- Bridges two fixed neutral jaws when a cover closes. Neutral must make before the phases and break after them.
- Datum: z 0 at the insulating plate it is screwed to; x 0 midway between the jaws; y 0 on their common plane; mm.
- Jaws: at x ±21, each 18 wide, gripping 3 mm thickness at z 52.
- Screws, 3.5 mm, at x ±21, y 13.5.
- The cover's hinge axis lies 204 from the nearer jaw and 246 from the farther one. Motion is in the x-z plane.
- The phase contacts overlap their jaws by 9 and the farthest are 348 from the hinge.
- Current: 100 A, at most 3.5 A/mm².
- One in each unit, so 10,000 a year.

The neutral has no fuse, so one piece of copper can join both jaws without a joint. A strap 15 x 3 mm lies beside the jaws' plane and two blades fold up from its edge in a single bend. The strap has 45 mm², or 2.2 A/mm².

The order of making needs no extra length. The blades are 61 mm long and overlap the jaws by 9 mm. At 246 mm from the hinge the first of them parts at 9 / 246 rad, or 2.1°, while the farthest phase contact parts at 9 / 348 rad, or 1.5°.

Both tips are bevelled at 10° to 1.2 mm to spread the jaws. Two screws hold the strap and keep it from turning.

ETP copper, cut and bent in a progressive die and silver-plated, suits a part that conducts but need not spring.

The model, in CadQuery:

```python
"""Neutral blade."""

from math import cos, radians, sin
import cadquery as cq

SIDES = (1, -1)
FUSE_X = -60
REACH = 72
LOAD_X = FUSE_X + REACH
NEUTRAL_X = -30
BAR_T = 3
BAR_W = 15
BAR_HOLE = 3.7
JAW_W = 18
BLADE_L, BLADE_EDGE, BEVEL = 61, 1.2, 10
NEUTRAL_FOOT = 13.5
BLANK_R = 1.4


def sind(angle):
    return sin(radians(angle))


def cosd(angle):
    return cos(radians(angle))


BLADE_ROOT = 1.5 * BAR_T
NEUTRAL_REACH = (LOAD_X - NEUTRAL_X) / 2
NEUTRAL_HOLES = [(s * NEUTRAL_REACH, NEUTRAL_FOOT) for s in SIDES]


def neutral_foot(root):
    """A strap in place of a fuse; its two blades leave it at Y = root."""
    x0, x1 = NEUTRAL_REACH - JAW_W / 2, NEUTRAL_REACH + JAW_W / 2
    side = [(x0, NEUTRAL_FOOT - BAR_W / 2), (x0, root), (x1, root), (x1, NEUTRAL_FOOT + BAR_W / 2)]
    return [*side, *[(-x, y) for x, y in reversed(side)]]


places = [-NEUTRAL_REACH, NEUTRAL_REACH]

blade = (
    cq.Workplane("YZ")
    .moveTo(BLADE_ROOT + 1, BAR_T)
    .lineTo(BLADE_ROOT, BAR_T)
    .tangentArcPoint((BAR_T / 2, 2 * BAR_T), relative=False)
    .lineTo(BAR_T / 2, BLADE_L)
    .lineTo(-BAR_T / 2, BLADE_L)
    .lineTo(-BAR_T / 2, 2 * BAR_T)
    .tangentArcPoint((BLADE_ROOT, 0), relative=False)
    .lineTo(BLADE_ROOT + 1, 0)
    .close()
    .extrude(JAW_W / 2, both=True)
    .edges("|Y and >Z")
    .fillet(BAR_T)
)
for s in SIDES:
    edge, flank = s * BLADE_EDGE / 2, s * (BLADE_EDGE / 2 + 10 * sind(BEVEL))
    bevel = (
        cq.Workplane("YZ")
        .polyline([(edge, BLADE_L), (flank, BLADE_L), (flank, BLADE_L - 10 * cosd(BEVEL))])
        .close()
        .extrude(JAW_W, both=True)
    )
    blade = blade.cut(bevel)

part = (
    cq.Workplane("XY")
    .polyline(neutral_foot(BLADE_ROOT))
    .close()
    .extrude(BAR_T)
    .edges("|Z")
    .filter(lambda e: abs(e.Center().y - BLADE_ROOT) > 0.1)
    .fillet(BLANK_R)
)
for x in places:
    part = part.union(blade.translate((x, 0, 0)))

holes = cq.Workplane("XY").pushPoints(NEUTRAL_HOLES).circle(BAR_HOLE / 2).extrude(BAR_T)

result = part.cut(holes)
```
